Two of these ribs hang a 14 kg drone's fuselage on its wing tubes, one on each side, 64 mm from the centreline. With y aft from the nose datum and z up from the ground, the neighbours are:

- bulkheads, 3 mm thick, with facing surfaces at y = 464 and y = 577; slots can be cut in both
- a wing sleeve of 24 mm outside diameter at y = 476.3, z = 247.4
- a second sleeve of 12 mm at y = 570.7, z = 242.1
- the fuselage skin above, its inside at about z = 267 to 268
- the wing's cables, which cross at y = 518, z = 246 and need 30 x 16 mm for their plugs

At 3 g the larger sleeve lifts with about 180 N. If a rotor stops, the sleeves oppose each other with 290 N. Adhesive needs 0.15 mm all round. The yearly need is 300.

All the load lies in the rib's own plane, so a flat 3 mm plywood plate suits it, laser-cut with every hole in one pass. The same piece serves left and right.

The sleeves decide the shape. Their holes, 24.3 and 12.3 mm, come within 0.2 mm of the bulkhead faces, so a plain rectangle would break open there. I put the tabs at exactly those places. Each is 26 mm high, centred at z = 245, and runs 3 mm into its bulkhead. That leaves about 3 mm of wood beyond each hole, and the sleeve's force goes straight into the bulkhead.

The top edge follows the skin and is bonded to it, about 8 mm above the larger hole. The skin slopes outboard at about 40° there, so the square-cut edge comes within 0.15 mm of it only at the rib's outboard face. Towards the inboard face the gap opens to about 2.5 mm, and a fillet of adhesive along the whole edge must fill it; a bevel would make the ribs left and right. The foot is straight at z = 222, which leaves 13 mm below that hole. A 34 x 18 mm window with 5 mm corners passes the cables between the sleeves.

The model, in CadQuery:

```python
"""Centre rib. Both wing sleeves are bonded through it; it is tabbed into the main and rear bulkheads, and bonded to the skin along its top."""

import math
import cadquery as cq

BOND = 0.15
HULL_WALL = 1.0
NOSE = -3
TAIL_END = 1345
HULL_ROWS = [  # y, half width, keel, widest line, spine
    (NOSE, 0, 158, 158, 158), (17, 38, 123, 161, 203), (67, 65, 103, 167, 233), (147, 83, 91, 176, 258), (257, 92, 84, 186, 277),
    (397, 95, 79, 194, 288), (547, 93, 78, 200, 289), (697, 84, 90, 205, 283), (847, 69, 114, 211, 277), (997, 53, 148, 219, 272),
    (1127, 41, 181, 229, 270), (1237, 33, 201, 237, 270), (TAIL_END, 28, 215, 243, 271)]
HULL_FULLNESS, HULL_DRAFT = 2.5, 0.025
TRAIL = 632
INCIDENCE = 2
TRAIL_Z = 236
WING = cq.Location((0, TRAIL, TRAIL_Z), (1, 0, 0), -INCIDENCE) * cq.Location((0, -TRAIL, 0))  # z = 0 is the chord plane of both wings
PLY = 3
MAIN_FRAME = 461
REAR_FRAME = 577
CENTRE_RIB_X, CENTRE_RIB_FOOT, CENTRE_RIB_TAB = 64, 222, (245, 26)  # the ribs that hang the bulkheads on the wing sleeves; z and height of their tabs
PLUG_Y = 518
ROOT_WINDOW = (PLUG_Y, 246, 34, 18)
MAIN_JOINER, REAR_JOINER = (476, 6, 22), (570.5, 4, 10)  # y, z, d; roll-wrapped carbon tube, with 0.2 of play in its sleeve
SLEEVE_WALL, SLEEVE_PLAY = 0.9, 0.2


def mix(a, b, t):
    return a + (b - a) * t


def batten(xs, ys):
    """The natural cubic spline through the points."""
    steps = [b - a for a, b in zip(xs, xs[1:])]
    slopes = [(b - a) / h for a, b, h in zip(ys, ys[1:], steps)]
    factors, bends = [0.0], [0.0]
    for k in range(1, len(steps)):
        pivot = 2 * (steps[k - 1] + steps[k]) - steps[k - 1] * factors[-1]
        factors.append(steps[k] / pivot)
        bends.append((6 * (slopes[k] - slopes[k - 1]) - steps[k - 1] * bends[-1]) / pivot)
    bends.append(0.0)
    for k in range(len(steps) - 1, 0, -1):
        bends[k] -= factors[k] * bends[k + 1]

    def value(x):
        k = min(max(sum(a <= x for a in xs) - 1, 0), len(steps) - 1)
        t = (x - xs[k]) / steps[k]
        return mix(ys[k], ys[k + 1], t) - steps[k] ** 2 * t * (1 - t) * ((2 - t) * bends[k] + (1 + t) * bends[k + 1]) / 6
    return value


HULL_LINES = [batten([math.sqrt(row[0] - NOSE) for row in HULL_ROWS], [row[k] for row in HULL_ROWS]) for k in (1, 2, 3, 4)]


def station(y, inset=0.0):
    """Half width, keel, widest line and spine of the fuselage at y, inset under its skin."""
    def at(where):
        return [line(math.sqrt(where - NOSE)) for line in HULL_LINES]
    return [a + way * inset * math.hypot(1, (b - a) / 0.01) for a, b, way in zip(at(y), at(y + 0.01), (-1, 1, 0, -1))]


def hull_height(x, y, up, inset=0.0):
    """The height of the upper (up = 1) or lower skin."""
    half, keel, mid, spine = station(y, inset)
    rise = max(1 - abs(x / half) ** HULL_FULLNESS, 0) ** (1 / HULL_FULLNESS)
    return mid + up * rise * ((spine - mid if up > 0 else mid - keel) - HULL_DRAFT * abs(x))


def sleeve_d(joiner):
    return joiner[2] + SLEEVE_PLAY + 2 * SLEEVE_WALL


def joiner_centre(joiner):
    y, z, _ = joiner
    return (WING * cq.Location((0, y, z))).toTuple()[0]


front, back = MAIN_FRAME + PLY, REAR_FRAME
top = [(y, hull_height(CENTRE_RIB_X + PLY, y, 1, HULL_WALL + BOND)) for y in (mix(front, back, k / 4) for k in range(5))]
rib = (
    cq.Workplane("YZ")
    .spline(top)
    .lineTo(back, CENTRE_RIB_FOOT)
    .lineTo(front, CENTRE_RIB_FOOT)
    .close()
    .extrude(PLY)
)
tabs = (
    cq.Workplane("YZ")
    .pushPoints([(front, CENTRE_RIB_TAB[0]), (back, CENTRE_RIB_TAB[0])])
    .rect(2 * PLY, CENTRE_RIB_TAB[1])
    .extrude(PLY)
)
rib = rib.union(tabs)
for joiner in (MAIN_JOINER, REAR_JOINER):
    _, y, z = joiner_centre(joiner)
    rib = rib.cut(cq.Workplane("YZ").center(y, z).circle(sleeve_d(joiner) / 2 + BOND).extrude(PLY))
window = (
    cq.Workplane("YZ")
    .center(*ROOT_WINDOW[:2])
    .rect(*ROOT_WINDOW[2:])
    .extrude(PLY)
    .edges("|X")
    .fillet(5)
)

result = rib.cut(window)
```
